Design the airframe of a flying microrobot that spins as a whole, counterclockwise from above, at up to 420 turns a second. It carries two disc magnets, 1.0 × 0.5 mm and 3.15 mg each, which attract each other and must lie on one level axis, evenly either side of the spin axis. It starts from an oiled glass tube of 0.8 mm bore, 3.5 mm deep, with a round floor. Measured down from the tube's mouth, a 3 mm boss begins at 1.7 mm and a 5 mm foot at 3.7 mm. The airframe must lift itself and the magnets on 2.1 µN m, stay upright without control and take 0.14 N sideways at its rim. Limits are 11 mm in any direction and 23 mg without magnets. Fifty are needed a year, for still indoor air.

Lift on so little torque calls for a very light body, so the four twisted blades are only 0.22 mm thick. Fine vat printing in photopolymer forms such walls in one piece. The parts list's PA12, printed from powder, would not, and that entry must change before release. In resin the body weighs 14.84 mm³ × 1.18 = 17.5 mg.

A ring 9.4 mm across puts mass far from the axis, which steadies the spin, and in upright flight it meets a wall before the blades do.

The 0.5 mm stem has 0.3 mm of play in the tube, so the rotor can turn about its own centre of mass. Its rounded nose is the pivot. The tabs hang to 2.3 mm above the stem's tip, clear of the boss.

On top, a barrel has a 1.1 mm seat in each end and a flat 0.2 mm web between them. The magnets clamp the web by their own pull, without glue. The seats' flat floors let them do so however thick the web prints.

The part in build123d (millimetres):

```python
"""Body. Heights count up from the tip of its stem, which rests 3.48 below the launch tube's mouth."""

import math
from build123d import *

SPAN = 9.4
RING_Z = 3.7
RING_SECTION = [(0, 0.08), (0.08, 0.17), (0.19, 0.24), (0.22, 0.42), (0.31, 0.5),
                (0.41, 0.4), (0.41, 0.1), (0.31, 0), (0.08, 0)]  # in from the rim, up from the underside
STEM_D = 0.5  # journal for the launch tube
STEM_NOSE = 0.15  # lead-in and pivot
HUB = [(STEM_D / 2, 3.6), (0.33, 4.15), (0.46, 4.9), (0.42, 5.4), (0.36, 5.8), (0.42, 6.12)]  # radius, height
BLADES = 4
BLADE_SET = 17  # degrees from the holder's axis to a blade's
BLADE_T = 0.22  # a wall for fine vat-printed resin
TWIST = [(2.1, 0, 1.5), (2.7, 0, 1.38), (3.3, 0, 1.06), (3.9, 0.5, 0.5), (4.2, 2.5, 0.22),
         (4.5, 9, 0.13), (4.8, 19, 0.13), (5.1, 33, 0.15), (5.4, 54, 0.15), (5.65, 84, 0.15)]
ROOT_R = 0.1  # the blade starts inside the hub
FREE_R = 0.7  # and is clear of the hub's blend from here
TIP_R = 4.5
ROOT_CORNER = (0.55, 1.6)  # inner end of the leading edge, in plan
LEADING_SWEEP = 9  # degrees by which the leading edge falls back
TAB_Z = 2.3
TRAILING = [(0, 4.3), (1.9, 4.15), (2.75, 3.76), (3.26, 3.15), (3.42, TAB_Z)]  # span, height
CORNER_R = 0.15
TIP_CORNER_R = 0.3
BLADE_EDGE = 0.09
ROOT_BLEND = 0.12
RIDGE_PITCH = 0.1  # in height
BLADE_FURROWS = 31
HOLDER_FURROWS = 12  # on each side, from the slot down to the neck
FURROW_SHARE = 0.65  # of the distance from one to the next
FURROW_FLANK = 21  # degrees
FURROW_STATIONS = (FREE_R, 1, 1.35, 1.8, 2.35, 3, 3.8, 4.65)  # out along a level line
HOLDER_Z = 6.7
HOLDER_D, HOLDER_L = 1.5, 0.9
HOLDER_EDGE = 0.12
SEAT_D = 1.1  # for the 1 x 0.5 disc magnet, a tenth oversize; used as printed
SEAT_LEAD = 0.04
WEB_T = 0.2  # flat web between the seats, which the magnets clamp however thick it comes out
WEB_HOLE = 0.55
SLOT_W, SLOT_DEPTH = 0.35, 0.25
MAGNET_Y = WEB_T / 2  # a magnet's inner face


def from_axis(shape):
    """How far a shape's middle lies from the spin axis."""
    return math.hypot(shape.center().X, shape.center().Y)


def twist_rail(reach):
    """The curve through the blade's level lines, `reach` out along each of them."""
    points = [Vector(reach, -behind, z).rotate(Axis.Z, sweep) for z, sweep, behind in TWIST]
    return Edge.make_spline(points, parameters=[row[0] for row in TWIST])


def furrow_section(point, normal, way):
    """The V across a furrow at a point of a face; the flatter the face, the wider and deeper the V."""
    half = FURROW_SHARE * RIDGE_PITCH / math.hypot(normal.X, normal.Y) / 2
    depth = half * math.tan(math.radians(FURROW_FLANK))
    vee = Wire.make_polygon([(-depth, 0), (depth / 2, 1.5 * half), (depth / 2, -1.5 * half)])
    return Plane(point, x_dir=normal, z_dir=way) * vee


def blade_outline():
    """The room that a blade keeps within: its plan, cut below by the trailing edge and the tab."""
    rim = SPAN / 2
    tip_y = ROOT_CORNER[1] - (rim - ROOT_CORNER[0]) * math.tan(math.radians(LEADING_SWEEP))
    with BuildPart() as outline:
        with BuildSketch():
            Polygon((ROOT_R, -ROOT_R), (ROOT_R, -rim), (rim, -rim), (rim, tip_y), ROOT_CORNER, align=None)
            Circle(TIP_R, mode=Mode.INTERSECT)
        extrude(amount=HOLDER_Z)
        with BuildSketch(Plane.XZ):
            with BuildLine():
                Spline(*TRAILING)
                Polyline(TRAILING[-1], (rim, TAB_Z), (rim, HOLDER_Z), (0, HOLDER_Z), TRAILING[0])
            make_face()
        extrude(amount=rim, both=True, mode=Mode.INTERSECT)
    return outline.solid()


def blade():
    """One twisted blade with its tab, rounded edges and ridges."""
    inner, outer = twist_rail(ROOT_R), twist_rail(SPAN / 2)
    sheet = Face.make_surface_from_curves(outer, inner)
    upper_face = sheet.intersect(blade_outline()).faces()[0]
    with BuildPart() as part:
        thicken(upper_face, amount=BLADE_T, normal_override=(0, 1, -1))

        # Corners: the root corner and both corners of the tab, then the leading tip
        corners = part.edges().filter_by(lambda e: abs(e.length - BLADE_T) < 0.01 and from_axis(e) > FREE_R)
        tip = corners.sort_by_distance((TIP_R, 0, HOLDER_Z))[0]
        fillet([e for e in corners if e != tip], CORNER_R)
        fillet(part.edges().sort_by_distance(tip.center())[0], TIP_CORNER_R)

        # Upper and lower rim, as far as the hub
        rims = [e for face in part.faces().sort_by(SortBy.AREA)[-2:] for e in face.edges()]
        fillet([e for e in rims if from_axis(e) > FREE_R], BLADE_EDGE)

        # Furrows, which fan out from the hub
        furrows = []
        for k in range(BLADE_FURROWS):
            level = Plane.XY.offset(TAB_Z + (k + 2) * RIDGE_PITCH)
            start, end = (Vector(rail.intersect(level).vertices()[0]) for rail in (inner, outer))
            way = (end - start).normalized()
            points = [start + way * (reach - ROOT_R) for reach in FURROW_STATIONS]
            furrows.append(Solid.make_loft([furrow_section(p, sheet.normal_at(p), way) for p in points], ruled=True))
        add(furrows, mode=Mode.SUBTRACT, clean=False)
    return part.part


def holder():
    """The slotted barrel with a magnet seat in each end, about its own centre."""
    radius = HOLDER_D / 2
    with BuildPart() as part:
        with BuildSketch(Plane.XZ):
            Circle(radius)
            Circle(WEB_HOLE / 2, mode=Mode.SUBTRACT)
        extrude(amount=HOLDER_L / 2, both=True)
        fillet(part.edges().filter_by(GeomType.CIRCLE).group_by(SortBy.RADIUS)[-1], HOLDER_EDGE)

        # Seats, each with a lead-in and a flat floor
        mouth = HOLDER_L / 2
        with BuildSketch():
            Polygon((0, MAGNET_Y), (SEAT_D / 2, MAGNET_Y), (SEAT_D / 2, mouth - SEAT_LEAD),
                    (SEAT_D / 2 + SEAT_LEAD, mouth), (0, mouth), align=None)
            mirror(about=Plane.XZ)
        revolve(axis=Axis.Y, mode=Mode.SUBTRACT)

        # Slot along the crown
        with Locations((0, 0, radius)):
            Box(SLOT_W, HOLDER_L, 2 * SLOT_DEPTH, mode=Mode.SUBTRACT)

        # Furrows on both sides of it
        for k in range(HOLDER_FURROWS):
            z = radius - (k + 1) * RIDGE_PITCH
            for side in (-1, 1):
                point = Vector(side * math.sqrt(radius ** 2 - z ** 2), 0, z)
                vee = Face(furrow_section(point, point.normalized(), (0, 1, 0)))
                extrude(vee, amount=HOLDER_L, both=True, mode=Mode.SUBTRACT)
    return part.part


one_blade, barrel = blade(), holder()
with BuildPart() as body:
    # Stem, hub and neck
    with BuildSketch(Plane.XZ) as spindle:
        with BuildLine():
            Spline(*HUB, tangents=[(0, 1), (1, 3)])
            Polyline(HUB[-1], (0, HUB[-1][1]), (0, 0), (STEM_D / 2, 0), HUB[0])
        make_face()
        fillet(spindle.vertices().sort_by_distance((STEM_D / 2, 0))[0], STEM_NOSE)
    revolve(axis=Axis.Z)

    # Magnet holder
    with Locations((0, 0, HOLDER_Z)):
        add(barrel)

    # Blades, blended into the hub
    with PolarLocations(0, BLADES, BLADE_SET):
        add(one_blade, clean=False)
    fillet(body.edges(Select.NEW), ROOT_BLEND)

    # Balance ring
    with BuildSketch(Plane.XZ):
        with BuildLine():
            Spline([(SPAN / 2 - inward, RING_Z + up) for inward, up in RING_SECTION], periodic=True)
        make_face()
    revolve(axis=Axis.Z, clean=False)

result = body.part
```
